Ten thousand a year, four in each microscope: the follower that couples a lens carriage to its driving plate.

Measure from the carriage's back face, which has an M2.5 thread. 3.5 mm in, this opens into the bore for the guide rod on which the carriage slides; the follower must not touch the rod. The aluminium driving plate lies from 0.3 to 2.5 mm behind that face. Its edge, laid out for a round follower of 4 mm diameter, pushes the follower along, while the follower slips 3.8 mm sideways on it, greased. A spring pulls the two together with 1 N.

Behind the plate, a 0.7 mm spring wire presses on the follower from the side with up to 1.4 N. It lies from 3.05 to 3.75 mm behind the carriage and must not slide off the end. The follower is fitted from behind with a screwdriver and secured with thread lock.

Plate and wire both act on one plain cylinder, so I make a shoulder screw with a shoulder 4 mm in diameter and 4 mm long. That spans the plate and leaves 0.25 mm beyond the wire. A 7 mm head then overhangs the shoulder by 1.5 mm all round, twice the wire's thickness, and keeps the wire on.

The thread reaches 3.4 mm into the carriage. That is the most it may, as the guide rod lies only 0.1 mm further on; thread lock goes only on the turns next to the relief, so that none reaches the rod. Beside the shoulder it is relieved to 1.9 mm over 0.9 mm, so that the shoulder seats square. This is the weakest section: 1.4 x 3.4 + 1 x 1.4 = 6.2 N mm on 0.67 mm³ is about 9 MPa.

With loads so low, brass is strong enough. It turns fast, which counts at ten thousand a year. It is nickel-plated and runs in grease. The slot is 0.8 mm wide and deep, in a head 1.3 mm thick.

CAD program (CadQuery, mm):

```python
"""Shoulder screw."""

import cadquery as cq

edge = 0.3
FOLLOWER_R = 2
# A turned profile, as (diameter, height) up the outside, with its square end chamfered.
FOLLOWER_SCREW = [
    (2.5 - 2 * edge, -3.4), (2.5, -3.4 + edge), (2.5, -0.9), (1.9, -0.9), (1.9, 0),
    (2 * FOLLOWER_R, 0), (2 * FOLLOWER_R, 4), (7, 4), (7, 4.6), (5, 5.3),
]
TICK_W = 0.794

bottom = FOLLOWER_SCREW[0][1]
top = FOLLOWER_SCREW[-1][1]

screw = (
    cq.Workplane("XZ")
    .polyline([(0, bottom), *[(d / 2, z) for d, z in FOLLOWER_SCREW], (0, top)])
    .close()
    .revolve(360, (0, 0), (0, 1))
)
slot = (
    cq.Workplane("XY", origin=(0, 0, top - 0.8))
    .rect(14, TICK_W)
    .extrude(0.8)
)

result = screw.cut(slot)
```
